- Holds a left below-knee limb and passes its load to a powered ankle.
- Datum: top face of the joint's receiver, 51 mm square, four M6 screws on 36 mm.
- Load: 1,059 N with 162 Nm of pitching moment, every stride.
- Limb axis: root 49 mm up, 3 back, 3.5 left; leans 0.17 forward and 0.10 outward per unit of height.
- Limb in its liner, heights from the root: rounded end at 27 mm, 99 mm across from 62 to 136, about 120 mm across at 244.
- Brim, heights from the root: about 232 mm behind the knee, 282 at the sides, 250 in front.
- Lock for the liner's pin: 30 mm across, 16 high, top 6 mm above the root; push button to the right.
- Clamp plate: 62 × 47 × 8 mm, dropped in from above, its underside 62.5 mm above the datum; 10 kN.
- Floor piece of PA12, glued on the plate: fills the rest of the well up to the liner, and leads the pin to the lock.
- 5 a year, each to its wearer's limb.

Every limb differs, so a mould would serve once. The socket is sintered from PA12 straight from the limb's form. It is printed lying on its side, so that the stride bends it along the layers and not across them.

The wall is 3 mm round the limb. At its lower end, outside radius 52.5 mm, the full moment gives 162,000 / 23,830 = 6.8 MPa, plus about 1 MPa from weight. Sintered PA12 endures roughly 15.

Below that, the wall thickens into a stout neck that blends from round to a 57 mm square over the receiver. The plate drops into a well and presses the neck down, so the screws clamp the nylon and don't hang in it. Nylon creeps under such a load and the screws slacken: they are set to 3 N m, 2.5 kN each, and taken up again at each fitting. The well's lower corner is rounded by 1.3 mm against cracks. A conical boss carries the lock's button through the wall. Square edges at the brim would dig into liner and limb as the knee bends, so both are rounded by 1 mm. Strength tests must come before anyone walks on it.

CAD program (FreeCAD, mm):

```python
"""Socket. x is forward, y left, z up; the receiver's top face, the brief's datum, lies at z = 241."""

import math

import FreeCAD as App
import Part
from FreeCAD import Vector

PRINT_PLAY = 0.3
CLEAR = {2: 2.4, 2.5: 2.9, 3: 3.4, 4: 4.5, 5: 5.5, 6: 6.6, 8: 9}
ADAPTER_SQUARE = 36
SOCKET_Z = 241
SOCKET_ROOT, SOCKET_AXIS = (-3, 3.5, 290), (0.17, 0.10, 1)
BOWL = [(20, 42.5), (30, 46.5), (40, 49.5), (62, 52.5)]
NECK = [(6, 36), BOWL[0]]
CUP = [(27, 16), (29.5, 27), (34, 37), (44, 45.5), (62, 49.5)]  # the bowl's inside: its wall thickens toward the neck
CALF = [(136, 0, 52.5), (172, 0, 56), (208, -2, 59), (244, -13, 63), (280, -34, 67), (316, -61, 70), (352, -92, 73), (388, -124, 75)]
BRIM = [(-140, 228), (-75, 232), (-48, 266), (-20, 282), (10, 268), (40, 252), (90, 246)]
BLOCK = [(241, 0, 0, 57, 11), (258, 0, 0, 57, 13), (276, -1, 1, 59, 18)]  # under the neck: z, x, y, width, corner
SOCKET_WALL = 3
BRIM_EDGE = 1  # radius of the brim's edges, inside and outside
PLATE_D = 62
PLATE_W = 47
PLATE_R = 8
PLATE_EDGE = 1
PLATE_Z = 303.5
WELL_DEPTH = 30
NECK_BORE = 32
NECK_BORE_END = 273
LOCK_D, LOCK_H, LOCK_TOP, LOCK_PIN_D, BUTTON_D, BUTTON_OUT = 30, 16, NECK[0][0], 7, 7, 42
BUTTON_BOSS_D, BUTTON_BOSS_OUT = 20, 37

UP = Vector(0, 0, 1)


def square_of(side, about=(0, 0)):
    return [(about[0] + i * side / 2, about[1] + j * side / 2) for i in (-1, 1) for j in (-1, 1)]


def rods(points, d, z0, z1):
    return [Part.makeCylinder(d / 2, abs(z1 - z0), Vector(x, y, min(z0, z1))) for x, y in points]


def plate(length, width, radius, at):
    x, y, z = at
    a, b = length / 2, width / 2
    i, j = a - radius, b - radius

    def side(x0, y0, x1, y1):
        return Part.makeLine(Vector(x + x0, y + y0, z), Vector(x + x1, y + y1, z))

    def corner(cx, cy, start):
        return Part.makeCircle(radius, Vector(x + cx, y + cy, z), UP, start, start + 90)

    return Part.Wire([
        side(-i, -b, i, -b), corner(i, -j, 270),
        side(a, -j, a, j), corner(i, j, 0),
        side(i, b, -i, b), corner(-i, j, 90),
        side(-a, j, -a, -j), corner(-i, -j, 180),
    ])


def plate_outline(grow=0, z=0):
    """A disc with two flats, its corners rounded."""
    big, small, flat = PLATE_D / 2 + grow, PLATE_R + grow, PLATE_W / 2 + grow
    cy = flat - small
    cx = math.sqrt((big - small) ** 2 - cy ** 2)
    a = math.degrees(math.atan2(cy, cx))

    def arc(radius, x, y, start, end):
        return Part.makeCircle(radius, Vector(x, y, z), UP, start, end)

    return Part.Face(Part.Wire([
        arc(big, 0, 0, -a, a),
        arc(small, cx, cy, a, 90),
        Part.makeLine(Vector(cx, flat, z), Vector(-cx, flat, z)),
        arc(small, -cx, cy, 90, 180 - a),
        arc(big, 0, 0, 180 - a, 180 + a),
        arc(small, -cx, -cy, 180 + a, 270),
        Part.makeLine(Vector(-cx, -flat, z), Vector(cx, -flat, z)),
        arc(small, cx, -cy, 270, 360 - a),
    ]))


# the socket's own axis leans forward and outward
axis, forward = Vector(*SOCKET_AXIS), Vector(1, 0, -SOCKET_AXIS[0])
LIMB = App.Placement(Vector(*SOCKET_ROOT), App.Rotation(forward, axis.cross(forward), axis, "ZXY"))


def on_limb(shape):
    return shape.transformed(LIMB.toMatrix())


def limb(grow, bowl):
    """The socket's form about its own axis, from the bowl's rim up, grown by so much; and under it a bowl with these rows."""
    rim, (knee, _, r) = bowl[-1][0], CALF[0]
    calf = Part.makeLoft([Part.Wire(Part.makeCircle(radius + grow, Vector(x, 0, z))) for z, x, radius in CALF],
                         True, False, False, 8)
    tube = Part.makeCylinder(r + grow, knee - rim, Vector(0, 0, rim))
    (floor, foot), (second, wider) = bowl[:2]
    points = [Vector(radius, 0, z) for z, radius in bowl]
    wall = Part.BSplineCurve()
    wall.interpolate(Points=points, InitialTangent=Vector(wider - foot, 0, second - floor), FinalTangent=Vector(0, 0, 1))
    rest = Part.makePolygon([points[-1], Vector(0, 0, rim), Vector(0, 0, floor), points[0]])
    profile = Part.Face(Part.Wire([wall.toShape()] + rest.Edges))
    return calf.fuse(tube).fuse(profile.revolve(Vector(0, 0, 0), UP, 360))


cavity = limb(-SOCKET_WALL, CUP)  # the room in the socket

points = [Vector(x, 100, z) for x, z in BRIM]
brim = Part.BSplineCurve()
brim.interpolate(points)
rest = Part.makePolygon([points[-1], Vector(BRIM[-1][0], 100, 400), Vector(-220, 100, 400),
                         Vector(-220, 100, BRIM[0][1]), points[0]])
above = Part.Face(Part.Wire([brim.toShape()] + rest.Edges))
shell = limb(0, BOWL).cut(above.extrude(Vector(0, -200, 0)))  # in one run, so that no seam crosses the brim

# the plate drops into it from above
well = plate_outline(PRINT_PLAY, PLATE_Z).extrude(Vector(0, 0, WELL_DEPTH))
well = well.makeFillet(PLATE_EDGE + PRINT_PLAY, [e for e in well.Edges if abs(e.CenterOfMass.z - PLATE_Z) < 0.01])

sections = [plate(width, width, corner, (x, y, z)) for z, x, y, width, corner in BLOCK]
sections += [on_limb(Part.Wire(Part.makeCircle(r, Vector(0, 0, z)))) for z, r in NECK]
socket = Part.makeLoft(sections, True, False, False, 8)
socket = socket.fuse(on_limb(shell))
button_z = LOCK_TOP - LOCK_H / 2
boss = Part.makeCone(BUTTON_BOSS_D / 2 + 3, BUTTON_BOSS_D / 2 - 3, BUTTON_BOSS_OUT - LOCK_D / 2,
                     Vector(0, -LOCK_D / 2, button_z), Vector(0, -1, 0))
socket = socket.fuse(on_limb(boss))
socket = socket.cut(on_limb(cavity))

brim_faces = [f for f in socket.Faces if isinstance(f.Surface, Part.SurfaceOfExtrusion)]  # nothing else is an extruded spline
socket = socket.makeFillet(BRIM_EDGE, [e for f in brim_faces for e in f.Edges if e.Length > 2 * SOCKET_WALL])

lock = rods([(0, 0)], LOCK_D + 0.4, LOCK_TOP - LOCK_H, CUP[0][0])
lock += rods([(0, 0)], LOCK_PIN_D + 3, -25, 0)
lock.append(Part.makeCylinder((BUTTON_D + 1) / 2, BUTTON_OUT, Vector(0, 0, button_z), Vector(0, -1, 0)))
holes = [on_limb(hole) for hole in lock]
holes.append(well)
holes += rods([(0, 0)], NECK_BORE, SOCKET_Z, NECK_BORE_END)
holes += rods(square_of(ADAPTER_SQUARE), CLEAR[6], SOCKET_Z, PLATE_Z)
for hole in holes:
    socket = socket.cut(hole)

result = socket
Part.show(result)
```
